The weight of a drop tester sits over the upper end of a shaft. This part holds it down and carries an accelerometer. Heights are from the weight's top face.

- The weight has a 13.5 mm through hole and a top pocket 60 mm wide and 6 mm deep.
- The pocket holds none to three trim discs, each 2 mm thick. The part must clamp the weight in every case.
- The shaft's end is at −20 mm. It has a 13 mm recess 5 mm deep, then an M12 thread to 30 mm from the end.
- The accelerometer is 14 mm across, with an M5 stud 5 mm long, and must sit on the axis.
- If a catch stops the weight suddenly, the shaft pulls on this part with 0.7 kN.
- Repeated blows must not loosen it, and a spanner must reach it with the pocket empty.

Quantity: one a year.

The trim discs decide the lengths. With three discs the head sits level with the weight's top, and a 40 mm shank reaches 20 mm into the shaft, with 15 mm in thread. With none it sits 6 mm lower and reaches 26 mm, still short of the thread's end.

The head is 35 mm across and 17 mm high. Its spanner flats, 30 mm across, begin 7 mm above the underside. Even in the empty pocket they start 1 mm above the weight, so the spanner still fits.

The M5 hole for the accelerometer is tapped on the axis, 7 mm deep for a 5 mm stud. Thread locker secures both threads against the blows.

Stainless 303 turns easily and needs no coating. The 0.7 kN pull gives only 700 / 84 = 8 MPa in the M12 thread. One piece is turned in two chuckings, and the flats are milled.

The part in CadQuery (millimetres):

```python
"""Weight screw."""

import math
import cadquery as cq

PITCH = {3: 0.5, 4: 0.7, 5: 0.8, 6: 1, 8: 1.25, 10: 1.5, 12: 1.75}
TAP_DRILL = {3: 2.5, 4: 3.3, 5: 4.2, 6: 5, 8: 6.8, 10: 8.5, 12: 10.2}
DRILL_POINT = 118
EDGE = 1
THREAD_LEAD = {4: 0.5, 8: 0.8, 12: 1.2}
CAP_D, CAP_H, CAP_FLATS, CAP_FLAT_H = 35, 17, 30, 10
CAP_SHANK = 40
CAP_TAP = 7


def drill_point(d):
    return d / 2 / math.tan(math.radians(DRILL_POINT / 2))


def pilot_depth(d, depth):
    """A blind tapped hole is drilled three pitches deeper than its thread."""
    return depth + 3 * PITCH[d]


def blind_tapped(d, depth, z):
    """A blind tapped hole from the face down: the thread, the pilot below it and the drill's point."""
    pilot, floor = TAP_DRILL[d] / 2, pilot_depth(d, depth)
    outline = [(0, 0), (d / 2, 0), (d / 2, -depth), (pilot, -depth), (pilot, -floor), (0, -floor - drill_point(2 * pilot))]
    return cq.Workplane("XZ", origin=(0, 0, z)).polyline(outline).close().revolve(360, (0, 0), (0, 1))


cap = cq.Workplane("XY").circle(CAP_D / 2).extrude(CAP_H).faces(">Z").edges().chamfer(EDGE)
shank = cq.Workplane("XY").circle(12 / 2).extrude(-CAP_SHANK).faces("<Z").edges().chamfer(THREAD_LEAD[12])
flats = (
    cq.Workplane("XY", origin=(0, 0, CAP_H))
    .pushPoints([(0, side * (CAP_FLATS + CAP_D) / 2) for side in (-1, 1)])
    .rect(CAP_D, CAP_D)
    .extrude(-CAP_FLAT_H)
)

result = cap.union(shank).cut(flats).cut(blind_tapped(5, CAP_TAP, CAP_H))
```
